- Drives the ball screw of an electric cylinder from a toothed belt, at the same speed as the motor's 16-tooth pulley.
- Datum: the shoulder where the screw's end steps down from 8 mm to a 6 mm stub, 21 mm long.
- A 2 x 2 x 8 mm key lies in the stub from 1.5 to 9.5 mm and stands 0.8 mm above it.
- Belt: HTD 5M, 9 mm wide, centred at 5.5 mm. The motor pulley guides it sideways. A slack belt must be able to leave this pulley without climbing anything.
- Torque 0.62 N m at peak, up to 3,000 rpm, reversing 40 times a minute. Lash at reversal would show as lost position.
- Room: 38 mm across up to 19.5 mm, then 26 mm across up to 22.5 mm. A fitter works from that open end.
- The belt runs dry.
- 1,000 pulleys a year.

Forty reversals a minute would rock a plain keyed pulley on its key. I keep the key for torque and add a slit hub that clamps the stub and takes up the play. Alone, the key would carry 0.62 / 0.003 = 207 N, or 207 / (6 x 0.8) = 43 N/mm² on its flank, which 6061 bears.

The toothed face is 11 mm long for the 9 mm belt and has no rims, so a slack belt slides off.

The hub is 20 mm across, just under the 20.1 mm circle of the groove roots. The groove cutter can therefore run out over it. The hub is 10 mm long and lies on the open side, where the fitter works. A lengthwise slit and a cross slit, each 1 mm wide, free its last 8 mm to close under an M3 screw. The cross slit keeps this movement away from the teeth.

The blank is turned and reamed, the grooves are milled and the keyway is broached. The teeth stay bare aluminium, and their wear under the dry belt is to be tested.

The model, in CadQuery:

```python
"""Screw pulley. Keyed, and clamped by a slit hub that faces the open end."""

import math
import cadquery as cq

CLEAR = {2.5: 2.9, 3: 3.4, 4: 4.5, 5: 5.5, 6: 6.6}
STUB_D = 6
STUB_KEY_W = 2
STUB_HUB_DEPTH = 1
TEETH = 16
BELT_PITCH = 5
GROOVE_W = 3.3
GROOVE_DEPTH = 2.1
TOOTH_R = 0.45
PULLEY_D = round(TEETH * BELT_PITCH / math.pi - 1.14, 2)
FACE_L = 11
CLAMP_D, CLAMP_L, JAW_L, CLAMP_BOLT, CLAMP_SEAT, CLAMP_SINK_D = 20, 10, 8, 6, 3, 6
SLIT_W, CROSS_SLIT_TO, SAW_D = 1, 1.5, 32
STUB_L = FACE_L + CLAMP_L
JAW_AT = STUB_L - JAW_L
CLAMP_SPOT, SAW_SPOT = (-CLAMP_BOLT, JAW_AT + JAW_L / 2), (-(CLAMP_D + STUB_D) / 4, JAW_AT - 0.7 + SAW_D / 2)
OUTWARD = (False, True, False)


def cross_hole(d, z0, z1, spot):
    return cq.Workplane("XZ").workplane(offset=z0).moveTo(*spot).circle(d / 2).extrude(z1 - z0)


def pulley_teeth():
    return (
        cq.Sketch()
        .circle(PULLEY_D / 2)
        .parray((PULLEY_D + GROOVE_W) / 2 - GROOVE_DEPTH, 0, 360, TEETH)
        .circle(GROOVE_W / 2, mode="s")
        .reset()
        .vertices()
        .fillet(TOOTH_R)
        .reset()
    )


clamp = cq.Workplane("XY").workplane(offset=FACE_L).circle(CLAMP_D / 2).extrude(CLAMP_L)
bore = cq.Workplane("XY").circle(STUB_D / 2).extrude(STUB_L)
keyway = cq.Workplane("XY").box(STUB_D / 2 + STUB_HUB_DEPTH, STUB_KEY_W, STUB_L, centered=OUTWARD)
cross_slit = (
    cq.Workplane("XY")
    .box(CLAMP_D, PULLEY_D, SLIT_W, centered=OUTWARD)
    .translate((CROSS_SLIT_TO - CLAMP_D, 0, JAW_AT - SLIT_W))
)

result = (
    cq.Workplane("XY")
    .placeSketch(pulley_teeth())
    .extrude(FACE_L)
    .union(clamp)
    .cut(bore)
    .cut(keyway)
    .cut(cross_slit)
    .cut(cross_hole(SAW_D, -SLIT_W / 2, SLIT_W / 2, SAW_SPOT))
    .cut(cross_hole(3, -CLAMP_D / 2, 0, CLAMP_SPOT))
    .cut(cross_hole(CLEAR[3], 0, CLAMP_SEAT, CLAMP_SPOT))
    .cut(cross_hole(CLAMP_SINK_D, CLAMP_SEAT, CLAMP_D / 2, CLAMP_SPOT))
)
```
